Six keys of a handheld meter, worked by a thumb with 3 N or less, must each press a 4×0.5 carbon contact onto a circuit board and keep dust off the contacts; 50,000 sets are needed a year, for -10 to +50 °C. In mm from the board's face (z) and the middle of the group, the contacts are at x 0 and ±15, y ±5.5, and a case wall from z 6.4 to 8.2, under a 0.3 film, has trapezoid openings 8.9 high, the middle ones narrowing from 17.6 to 9.7 toward y 0, the outer ones widening from 9.6 to 13.5. A rib of the case, 44.5×22.7 inside and 1.1 thick, ends at z 0.8 to hold the set down, two 1.5 pegs stand at (-12, 14.5) and (8, 14.5), and the board has a 0.7 air hole at (-15, 0).

One silicone mat does the work of six keys, six springs and a dust seal. It is compression-moulded, with the carbon contacts laid in the mould.

Each key stands on a skirt, a 45 degree web 0.5 mm thick that buckles under the thumb and pushes the key back. The skirt spreads 1.15 mm beyond the key. The two rows are 2.6 mm apart, so 0.3 mm is left between skirts and there is no room for wider ones. The force should be about 2.5 N in 40 Shore A silicone, still to be tested.

The contacts hang 1 mm above the board. The key tops stand 1.4 mm above the film, so a pressed key still stands 0.4 mm proud of it. The sides clear the openings by 0.25 mm.

The mat is 1 mm thick, and the rib squeezes it by 0.2 mm. Channels 0.4 mm deep lead the air from all six keys to the board's hole. The off-centre peg holes let the mat go in only one way.

The model, in CadQuery:

```python
"""Keypad.

Z is 0 at the board's face, and the middle of the key group is at y 27.5.
KEY_TOP and BOARD_Z are heights from the case's parting.
"""

from math import radians, tan
import cadquery as cq

DRAFT = 1
RIB_DRAFT = 0.5
KEY_Y = 27.5
KEY_H = 8.4
KEY_ROW = 5.5
KEY_PITCH = 15
KEY_R = 1.8
KEY_OUTER = 20.7
KEY_WIDE = 8.4
KEY_SLANT = 3.7
KEY_GAP = 3.1
KEY_TOP = 15
KEYS = [(x, KEY_Y + s * KEY_ROW) for s in (1, -1) for x in (-KEY_PITCH, 0, KEY_PITCH)]
MAT_W = 48
MAT_H = 26
MAT_T = 1
SKIRT, SKIRT_T, SKIRT_FOOT, TRAVEL, PILL_D, PILL_T = 1.15, 0.73, 0.6, 1, 4, 0.5  # a web at 45 degrees, 0.5 thick, 2.5 N in 40 Shore A
CHANNEL_W = 1.5
CHANNEL_DEEP = 0.4
VENT = (-KEY_PITCH, KEY_Y)
PEGS, PEG_D = [(-12, 42), (8, 42)], 1.5  # offset, so that the mat goes in one way
BOARD_Z = 5.1


def prism(corners, z0, z1, inset=0, slope=DRAFT):
    """A key outline raised from z0 to z1, with draft."""
    return (
        cq.Workplane("XY", origin=(0, 0, z0))
        .polyline(corners)
        .close()
        .offset2D(-KEY_R)
        .offset2D(KEY_R - inset)  # rounds the corners
        .extrude(z1 - z0, taper=slope)
    )


def block(w, h, y, z0, z1, x=0, slope=DRAFT):
    """A block of w x h at z0 that narrows toward z1."""
    return cq.Workplane("XY", origin=(x, y, z0)).rect(w, h).extrude(z1 - z0, taper=slope)


def key_outlines():
    """Corners of the six keys: trapezoids, with the lower row mirroring the upper."""
    near, far = KEY_ROW - KEY_H / 2, KEY_ROW + KEY_H / 2
    middle = [(-KEY_WIDE, far), (-KEY_WIDE + KEY_SLANT, near), (KEY_WIDE - KEY_SLANT, near), (KEY_WIDE, far)]
    outer = [(KEY_WIDE + KEY_GAP, far), (KEY_WIDE + KEY_GAP - KEY_SLANT, near), (KEY_OUTER, near), (KEY_OUTER, far)]
    # mirrored outlines are reversed, so that all run counterclockwise
    return [
        [(sx * x, KEY_Y + sy * y) for x, y in shape][:: sx * sy]
        for sy in (1, -1)
        for sx, shape in ((-1, outer), (1, middle), (1, outer))
    ]


def key_hollows():
    """The room under each key that its skirt folds into, and the air channels that link them."""
    inset = SKIRT_T - SKIRT - MAT_T + SKIRT_FOOT
    return [
        *[
            prism(key, z0, z1, inset, slope)
            for key in key_outlines()
            for z0, z1, slope in ((0, SKIRT_FOOT, 0), (SKIRT_FOOT, MAT_T + SKIRT, 45))
        ],
        *[block(2 * KEY_PITCH, CHANNEL_W, KEY_Y + s * KEY_ROW, 0, CHANNEL_DEEP) for s in (1, -1)],
        block(CHANNEL_W, 2 * KEY_ROW, KEY_Y, 0, CHANNEL_DEEP, x=VENT[0]),
    ]


def make_keypad():
    knee = MAT_T + SKIRT
    tabs = (
        cq.Workplane("XY")
        .pushPoints([(x, y - 1) for x, y in PEGS])
        .rect(6, 6.6)
        .extrude(MAT_T)
        .edges("|Z")
        .fillet(2)
    )
    peg_holes = cq.Workplane("XY").pushPoints(PEGS).circle(PEG_D / 2 + 0.05).extrude(MAT_T)
    part = (
        cq.Workplane("XY", origin=(0, KEY_Y, 0))
        .rect(MAT_W, MAT_H)
        .extrude(MAT_T)
        .edges("|Z")
        .fillet(2)
        .union(tabs)
        .cut(peg_holes)
    )

    for key in key_outlines():
        cap = prism(key, knee, KEY_TOP - BOARD_Z, 0, RIB_DRAFT).faces(">Z").edges().fillet(0.7)
        skirt = prism(key, MAT_T, knee, -SKIRT, 45)
        part = part.union(skirt).union(cap)

    for hollow in key_hollows():
        part = part.cut(hollow)

    # round pins that narrow downward, for the pills
    pin_h = knee - (TRAVEL + PILL_T)
    pin_r = (PILL_D + 1) / 2
    pin = cq.Solid.makeCone(pin_r - pin_h * tan(radians(10)), pin_r, pin_h)
    pins = (
        cq.Workplane("XY", origin=(0, 0, TRAVEL + PILL_T))
        .pushPoints(KEYS)
        .eachpoint(lambda loc: pin.moved(loc), combine=True)
    )
    return part.union(pins)


result = make_keypad()
```
